This is the lower half of the control box in a child's building kit, and the box is also a structural block.

Datum: the middle of the underside. Plan size must stay within 56 x 40 mm. Pins of 4.8 mm with 5.6 mm barbs enter the ends at y = ±8, at heights of 3.9 and 11.9 mm. Other models need more such places on all four sides, on the same 8 mm grid.

Inside lies a cell of 32 x 20 x 10 mm on 1 mm foam. A circuit board rests at 15.9 mm, where the lid also meets. A cell connector hangs 1.6 mm below the board at (-8, -14.3). Two 2.2 mm screws with 3.9 mm heads enter from below at (0, ±14.3). A charging socket in the end wall on the -x side at y = -9, 19.1 mm up, goes down into the lid with the board. So do two sockets for motors and sensors in the opposite end wall, at y = ±9 and as high. Under each of the three the board has a tab, 11 mm wide, that ends 26.4 mm from the middle.

Children will poke axles into any hole, with up to 30 N. 20,000 a year.

Pins on every side and a lithium cell in the middle set the layout. The box is 55.8 x 39.8 mm with 2 mm walls, in ABS. Twenty-two sockets open outward: eight columns of two, and six single ones in the lower row. Above the single ones, room remains for the cell's connector; the screw wells stand between those on the long sides.

A pin in a long side ends 12.1 mm from the middle. The wall round the cell stands at 11.8 mm and is 1.5 mm thick at its foot, so a pin clears it and a longer axle hits it before the cell. A notch lets the leads out. How the wall takes 30 N needs a test.

In the lower row a pin may go in with a barb turned down. The barb reaches 2.8 mm from the pin's axis, but a floor cut only by the socket leaves it 2.4 mm: it would stay shut, and the pin would hold by its upper barb alone. So the floor has a pocket right behind each of the 14 lower sockets, 4.5 mm wide, 0.95 mm long and 1 mm deep. It gives the barb 2.9 mm and leaves 1 mm of floor. On the long sides the pockets cut into the fillet at the foot of the cell's wall, so the test of that wall must include them. The main core forms these pockets, and the side cores end against it.

The columns rise to 15.9 mm and carry the board. A lip locates the lid. Beside it a tongue closes the slot by which the charging socket enters the lid.

Four side cores form the sockets, one for each side, and pins in the cavity form the screw wells. The sprue sits in the middle of the underside.

CAD program (FreeCAD, mm):

```python
"""Controller base."""

import math
import FreeCAD as App
import Part
from FreeCAD import Vector

PITCH = 8
THICK = 7.8  # along a hole
WIDE = 7.6
HOLE = 4.85
RECESS = 6.0
LAND = 6.2  # the plain length of a hole, from its recess to its inner end
BARB_POCKET = (4.5, 0.95)  # wide, long: a pin's lower barb opens into it
DRAFT = 0.6
WALL = 2
LAP = 1
BOX_LONG, BOX_WIDE, BOX_HIGH, BOX_CORNER, BOX_SPLIT = 55.8, 39.8, 23.8, 4, 15.9
BOARD_THICK = 1.6
PORT_AT, PORT_SUNK, PORT_GAP = 9, 0.4, 0.15  # USB Type-C lets a mouth lie 0.45 under the wall
PORT_TAB, PORT_OVERHANG, PORT_SLIDE = 11, 1.15, 0.6  # the board's tab under a socket, and how far the board slides to seat the sockets
USB_WIDE = 8.94
USB_HIGH = 3.26
SCREW_LONG = 10
SCREW_CLEAR = 2.4
WELL = 4.8
BOX_SCREWS = ((0, 14.3), (0, -14.3))
BOX_CELL = (32, 20, 10)
CELL_PLAY = 0.3
GUARD = 1.5
CELL_SOCKET_AT = (-8, -14.3)
NOTCH = 6
HALF, RADIUS = THICK / 2, WIDE / 2
SLOPE = math.tan(math.radians(DRAFT))
BOARD_AT = BOX_SPLIT
BOARD_TOP = BOARD_AT + BOARD_THICK
PORT_MOUTH = BOX_LONG / 2 - PORT_SUNK
PORT_HIGH = BOARD_TOP + USB_HIGH / 2  # the middle of the sockets' mouths
PORT_OPENING = (USB_WIDE + 2 * PORT_GAP, USB_HIGH + 2 * PORT_GAP)
BOX_SCREW_AT = BOX_HIGH - 1.8 - SCREW_LONG
MODULE_PORTS, CHARGE_AT = [(PORT_MOUTH, PORT_AT), (PORT_MOUTH, -PORT_AT)], (-PORT_MOUTH, -PORT_AT)
BOX_PORTS = [*MODULE_PORTS, CHARGE_AT]
X, Y, Z = Vector(1, 0, 0), Vector(0, 1, 0), Vector(0, 0, 1)


def turned(points):
    """A solid of revolution about Z, from (radius, z) points."""
    corners = [Vector(r, 0, z) for r, z in points]
    return Part.Face(Part.makePolygon(corners + corners[:1])).revolve(Vector(0, 0, 0), Z, 360)


def rounded(wide, high, corner, at, z):
    """A rectangle's wire at height z; it is an oval along Y if its corners take up its width."""
    x, y = wide / 2, high / 2
    u, v = x - corner, y - corner

    def point(px, py):
        return Vector(at[0] + px, at[1] + py, z)

    def line(a, b):
        return Part.LineSegment(point(*a), point(*b)).toShape()

    def arc(px, py, first, last):
        return Part.makeCircle(corner, point(px, py), Z, first, last)

    if not corner:
        return Part.makePolygon([point(x, -y), point(x, y), point(-x, y), point(-x, -y), point(x, -y)])
    if u < 1e-6:
        return Part.Wire([line((x, -v), (x, v)), arc(0, v, 0, 180), line((-x, v), (-x, -v)), arc(0, -v, 180, 360)])
    return Part.Wire([
        line((x, -v), (x, v)), arc(u, v, 0, 90),
        line((u, y), (-u, y)), arc(-u, v, 90, 180),
        line((-x, v), (-x, -v)), arc(-u, -v, 180, 270),
        line((-u, -y), (u, -y)), arc(u, -v, 270, 360),
    ])


def drafted(wide, high, start, end, corner=0, at=(0, 0), lean=DRAFT):
    """A rounded rectangle extruded along Z from start to end; it shrinks on the way by lean."""
    foot = rounded(wide, high, corner, at, start)
    if not lean:
        return Part.Face(foot).extrude(Z * (end - start))
    inset = abs(end - start) * math.tan(math.radians(lean))
    tip = rounded(wide - 2 * inset, high - 2 * inset, corner - inset if corner else 0, at, end)
    return Part.makeLoft([foot, tip], True, True)


def between(x, y, start, end, lean=DRAFT):
    return drafted(abs(x[1] - x[0]), abs(y[1] - y[0]), start, end, at=(sum(x) / 2, sum(y) / 2), lean=lean)


def pin_socket():
    """A round hole that is entered from +Z only; the barbs open behind its land."""
    return turned([(0, -PITCH / 2), (HOLE / 2, -PITCH / 2), (HOLE / 2, -LAND / 2), (HOLE / 2 + LAND * SLOPE / 2, LAND / 2), (RECESS / 2, LAND / 2), (RECESS / 2, PITCH / 2), (0, PITCH / 2)])


def cup_outside(wide, high, corner, mouth, end, edge):
    """A drafted housing half from its mouth to its closed end, with that end's edge rounded."""
    body = drafted(wide, high, mouth, end, corner)
    return body.makeFillet(edge, [e for e in body.Edges if abs(e.CenterOfMass.z - end) < 0.01])


def cup_room(wide, high, corner, mouth, end, wall=WALL):
    return drafted(wide - 2 * wall, high - 2 * wall, mouth, end + math.copysign(wall, mouth - end), corner - wall)


def lip(wide, high, corner, mouth, way):
    """The inner half of a wall, standing on the mouth; it locates the other half of the housing."""
    rim = drafted(wide - WALL - 0.1, high - WALL - 0.1, mouth, mouth + way * (LAP - 0.1), corner - WALL / 2 - 0.05, lean=0)
    return rim.cut(drafted(wide - 2 * WALL, high - 2 * WALL, mouth, mouth + way * LAP, corner - WALL, lean=0))


def screw_well(seat, top):
    """The way in for a screw from below, up to the seat of its head and on through."""
    return turned([(0, 0), (WELL / 2 + seat * SLOPE, 0), (WELL / 2, seat), (SCREW_CLEAR / 2, seat), (SCREW_CLEAR / 2, top), (0, top)])


QUARTERS = [(x, y) for x in (1, -1) for y in (1, -1)]
BOX = (BOX_LONG, BOX_WIDE, BOX_CORNER)


def facing(x, y, across, out):
    """A placement on the ground with its x axis across and its z axis out."""
    return App.Placement(Vector(x, y, 0), App.Rotation(across, out.cross(across), out, "ZXY"))


def box_columns():
    """The foot of each column of two pin sockets, facing out."""
    ends = [facing(x * 3 * PITCH, y * PITCH, Y, X * x) for x, y in QUARTERS]
    return ends + [facing(x * 2 * PITCH, y * 2 * PITCH, X, Y * y) for x, y in QUARTERS]


def box_rails():
    """The foot of each single socket in the lower row, between the columns."""
    ends = [facing(s * 3 * PITCH, 0, Y, X * s) for s in (1, -1)]
    return ends + [facing(x * PITCH, y * 2 * PITCH, X, Y * y) for x, y in QUARTERS]


def box_sockets():
    rows = [*((column, row) for column in box_columns() for row in (0, 1)), *((rail, 0) for rail in box_rails())]
    return [App.Placement(foot.Base + Z * (HALF + row * PITCH), foot.Rotation) for foot, row in rows]


def box_boss(foot, half_wide, top):
    corners = [foot.multVec(Vector(*p)) for p in ((-half_wide, 0, -LAND / 2), (half_wide, 0, HALF))]
    return between([c.x for c in corners], [c.y for c in corners], WALL, top)


def barb_pocket(foot):
    """Room in the floor right behind a lower socket; it is cut from above the fillet at the cell guard's foot."""
    wide, long = BARB_POCKET
    corners = [foot.multVec(Vector(*p)) for p in ((-wide / 2, 0, -LAND / 2 - long), (wide / 2, 0, -LAND / 2))]
    return between([c.x for c in corners], [c.y for c in corners], WALL + GUARD / 2, WALL / 2, 0)


def port_slot(x, y, wide, top):
    """Room inside the wall at a port, from the seam up."""
    reach = PORT_MOUTH - PORT_SLIDE + 0.1
    return drafted(WALL, wide, BOX_SPLIT, top, at=(math.copysign(reach - WALL / 2, x), y))


def charge_gate(inner, outer, less, top):
    """The way by which the charging socket enters the lid's wall; a tongue on the base shuts it."""
    return between((-inner, -outer), (CHARGE_AT[1] - PORT_OPENING[0] / 2 + less, CHARGE_AT[1] + PORT_OPENING[0] / 2 - less), BOX_SPLIT, top, 0)


def cell_guard():
    """Locates the cell and keeps an axle that is pushed through a socket off it; the leads reach their socket by its notch."""
    long, wide = (size + 2 * CELL_PLAY for size in BOX_CELL[:2])
    top = BOARD_AT - 0.5
    guard = drafted(BOX_LONG - WALL, BOX_WIDE - WALL, WALL / 2, WALL, lean=0)
    guard = guard.fuse(drafted(long + 2 * GUARD, wide + 2 * GUARD, WALL, top, GUARD + 0.5))
    guard = guard.cut(drafted(long, wide, WALL, top, 0.8, lean=-DRAFT))
    guard = guard.cut(drafted(NOTCH, 4 * GUARD, top, PITCH, at=(CELL_SOCKET_AT[0], -wide / 2))).removeSplitter()
    # both sides of the guard's foot
    feet = [
        e for e in guard.Edges
        if abs(e.CenterOfMass.z - WALL) < 0.01
        and abs(e.CenterOfMass.x) < long / 2 + GUARD + 0.1
        and abs(e.CenterOfMass.y) < wide / 2 + GUARD + 0.1
    ]
    return guard.makeFillet(GUARD / 2, feet)


bosses = [box_boss(column, RADIUS, BOARD_AT) for column in box_columns()]
bosses += [box_boss(rail, RADIUS + WALL, HALF + RADIUS) for rail in box_rails()]
for x, y in BOX_SCREWS:
    bosses.append(drafted(WELL + 3, WELL + 3 + 2 * WALL, WALL, BOARD_AT, (WELL + 3) / 2, at=(x, y + math.copysign(WALL, y))))
inside = cell_guard().multiFuse(bosses).removeSplitter()

part = cup_outside(*BOX, BOX_SPLIT, 0, 0.6)
part = part.cut(cup_room(*BOX, BOX_SPLIT, 0).cut(inside)).removeSplitter()
part = part.fuse(lip(*BOX, BOX_SPLIT, 1)).removeSplitter()
part = part.cut([port_slot(x, y, PORT_TAB + 0.4, BOARD_TOP) for x, y in BOX_PORTS]).removeSplitter()
part = part.fuse(charge_gate(PORT_MOUTH - PORT_OVERHANG + PORT_GAP, BOX_LONG / 2, 0.1, PORT_HIGH - PORT_OPENING[1] / 2)).removeSplitter()  # the board could not go in past three closed ports
part = part.cut([barb_pocket(foot) for foot in [*box_columns(), *box_rails()]]).removeSplitter()
pin = pin_socket()
part = part.cut([pin.transformed(socket.toMatrix()) for socket in box_sockets()])
well = screw_well(BOX_SCREW_AT, BOARD_AT)
part = part.cut([well.translated(Vector(x, y, 0)) for x, y in BOX_SCREWS]).removeSplitter()

result = part
Part.show(result)
```
